The robot's neck glows. A ring of LEDs at its foot shines upward, and this part turns that into an even light all round while hiding the servo and cables inside.

From the neck's floor, on its axis:
- The part stands in a cage with a bore of 70.4 mm, open between three struts. A ring closes it for 8 mm above the floor, and another for 6 mm below the deck.
- A flat metal deck closes the cage 94 mm above the floor and should hold the part down.
- Inside, the LED board is 62 mm across and sits 5 mm up. The servo above it reaches 31 mm from the axis.

Room temperature, no load, 100 a year. It should lift out once the deck is off.

Even light needs a surface that scatters, and frosted acrylic tube does so as bought. At 100 a year, sawing it to length is all the work there is.

The tube is 70 mm outside, which leaves 0.2 mm a side in the cage. That is too little: bought tube of this size can be 0.5 mm over, and then it won't go in by 0.1 mm. So the cage's designer is asked to open its bore from 70.4 to 71.2 mm, which leaves 0.6 mm a side. With a 2 mm wall the bore is 66 mm: 2 mm clear of the LED board all round, and as much past the servo. The gap also lets the tube be lowered over the board after that has been screwed down.

From the floor to the deck is 94 mm, and a tube of that length leaves nothing for the saw's error: 0.3 mm too long, it holds the deck off the cage, and 0.3 mm too short, it rattles. So the tube is 93 mm long, and a ring of soft foam, 4 mm wide and 2 mm thick, is laid under it on the floor, which the deck squeezes to 1 mm. The deck traps it, so it needs no holes, screws or glue, which would show as dark spots against the light. The ends are sawn square and lie hidden in the cage's rings.

The tube is drawn where it stands, 1 mm above the floor, without the foam ring. In build123d:

```python
"""Light tube."""

from build123d import *

COLLAR_Z = 1286
COLLAR_T = 6
NECK_TOP = 1386
TUBE_D = 70
TUBE_WALL = 2
TUBE_FOAM = 1  # the foam ring under the tube, 2 thick, as the deck squeezes it
COLLAR_TOP = COLLAR_Z + COLLAR_T


def section(points):
    """A turned piece's half section (radius, z), ready to revolve."""
    return Face(Wire.make_polygon([(r, 0, z) for r, z in points]))


def ring_profile(bore, outside, length):
    return [(bore / 2, 0), (outside / 2, 0), (outside / 2, length), (bore / 2, length)]


with BuildPart() as tube:
    revolve(Pos(0, 0, TUBE_FOAM) * section(ring_profile(TUBE_D - 2 * TUBE_WALL, TUBE_D, NECK_TOP - COLLAR_TOP - TUBE_FOAM)), Axis.Z)  # z = 0 is the neck's floor

result = tube.part
```
